A laser rangefinder looks out of the front of a drone's sensor head, and this part dresses the opening round its two lenses.

Positions are from the centre of the opening, y to the left and z up as the head faces.

- Opening: 23.4 mm wide and 14.4 mm high with 3.4 mm corners, in a frame 1.2 mm thick. The part is glued in and must not stand out beyond the frame.
- Lens tubes: 9.5 mm across at y 3.4, z 0.3, and 4.1 mm across at y −6.4, z −2.1. Both end about level with the frame's front.
- Nothing may weaken or scatter the beam.
- The rest of the rangefinder should not show.
- The front and its edge are seen close up, and get wiped.
- 50,000 a year.

The safest window for a laser is no window, so both lens tubes stand in open holes, 9.7 and 4.3 mm across, with 0.1 mm round each. The plastic then needs no optical quality. It only has to be dark, glossy and hard to crack, so I mould it in opaque black polycarbonate against a polished cavity. Smoked polycarbonate would still let some light through, and the rangefinder's grey body, 3.6 mm behind the plate, could show in strong light.

The plate is 1.1 mm thick and leaves 0.05 mm at the edge of the opening, so the gap hardly shows. About 3 mm of plastic remains between the holes. A ring 0.25 mm high frames each hole. With the plate set 0.3 mm back, the rings end about level with the frame's front. The opening runs straight through the frame and would let the plate slide in too far, so I ask the designer of the head's lower half for two upright ribs behind the plate, one at each side. Each is 0.7 mm thick, reaches 1 mm in from the side of the opening and runs from the head's floor to the opening's mid-height, with its front 1.4 mm behind the frame's. The plate is pressed flat against both while the glue sets. Without the ribs, a jig would have to hold it at that depth.

The gate is on the back, above the small hole, where the plate has most room. The mould parts part of the way up the edge, so neither gate nor seam marks the front.

The model, in build123d:

```python
"""Head face, in opaque black polycarbonate. x across to the head's left, y up, z forward from the plate's back. The opening's centre is at x 0, y 90.3."""

import math
from build123d import *

HEAD_LOW = 81.8
HEAD_HIGH = 98.8
HEAD_HALF = 13
HEAD_R = 4.6
HEAD_EYES = [(3.4, 90.6, 10.6), (-6.4, 88.2, 5.2)]  # across, up, and the hole's diameter plus 0.9


def tan(degrees):
    return math.tan(math.radians(degrees))


def outline(corners, z=0, inset=0):
    """A closed wire through corners (x, y, radius) that run anticlockwise, moved in by inset."""
    points, runs = [Vector(c[0], c[1], z) for c in corners], []
    for k, corner in enumerate(corners):
        a, b = (points[k] - points[k - 1]).normalized(), (points[(k + 1) % len(points)] - points[k]).normalized()
        left_a, left_b = Vector(-a.Y, a.X), Vector(-b.Y, b.X)
        tip = points[k] + (left_a + left_b) * (inset / (1 + a.dot(b)))
        turn = math.atan2(a.cross(b).Z, a.dot(b))
        radius = max(corner[2] - math.copysign(1, turn) * inset, 0.2) if len(corner) > 2 and corner[2] else 0
        reach = radius * math.tan(abs(turn) / 2)
        runs.append((tip - a * reach, tip + (b - a).normalized() * (radius / math.cos(turn / 2) - radius), tip + b * reach))
    edges = []
    for k, (start, middle, end) in enumerate(runs):
        if (end - start).length > 1e-6:
            edges.append(Edge.make_three_point_arc(start, middle, end))
        edges.append(Edge.make_line(end, runs[(k + 1) % len(runs)][0]))
    return Wire(edges)


def rectangle(x0, x1, y0, y1, r=0):
    x0, x1, y0, y1 = *sorted((x0, x1)), *sorted((y0, y1))
    return [(x0, y0, r), (x1, y0, r), (x1, y1, r), (x0, y1, r)]


def prism(corners, z0, z1, draft=1, inset=0):
    """The outline at z0, narrowing by the draft toward z1."""
    if not draft:
        return Solid.extrude(Face(outline(corners, z0, inset)), (0, 0, z1 - z0))
    return Solid.make_loft([outline(corners, z0, inset), outline(corners, z1, inset + abs(z1 - z0) * tan(draft))], ruled=True)


def post(x, y, z0, z1, d, draft=0):
    """A round post of diameter d at z0, narrowing by the draft toward z1."""
    plane, height = Plane((x, y, z0), x_dir=(1, 0, 0), z_dir=(0, 0, z1 - z0)), abs(z1 - z0)
    return Solid.make_cone(d / 2, d / 2 - height * tan(draft), height, plane) if draft else Solid.make_cylinder(d / 2, height, plane)


def turned(profile, x=0, y=0):
    """A solid of revolution about z from corners (radius, z, corner radius)."""
    return Pos(x, y) * Solid.revolve(Face(Plane.XZ * outline(profile)), 360, Axis.Z)


def head_face(play=0.0):
    """The opening's outline, larger by play on every side; the plate's has a play of -0.05."""
    return rectangle(1.3 - HEAD_HALF - play, HEAD_HALF - 1.3 + play, HEAD_LOW + 1.3 - play, HEAD_HIGH - 1.3 + play, HEAD_R - 1.2 + play)


with BuildPart() as face:
    add(prism(head_face(-0.05), 0, 1.1, 0))
    for y, z, d in HEAD_EYES:
        add(turned([(d / 2 - 0.5, 1), (d / 2 + 0.4, 1), (d / 2 + 0.3, 1.35), (d / 2 - 0.5, 1.35)], y, z))
        add(post(y, z, -1, 2, d - 0.9), mode=Mode.SUBTRACT)

result = face.part
```
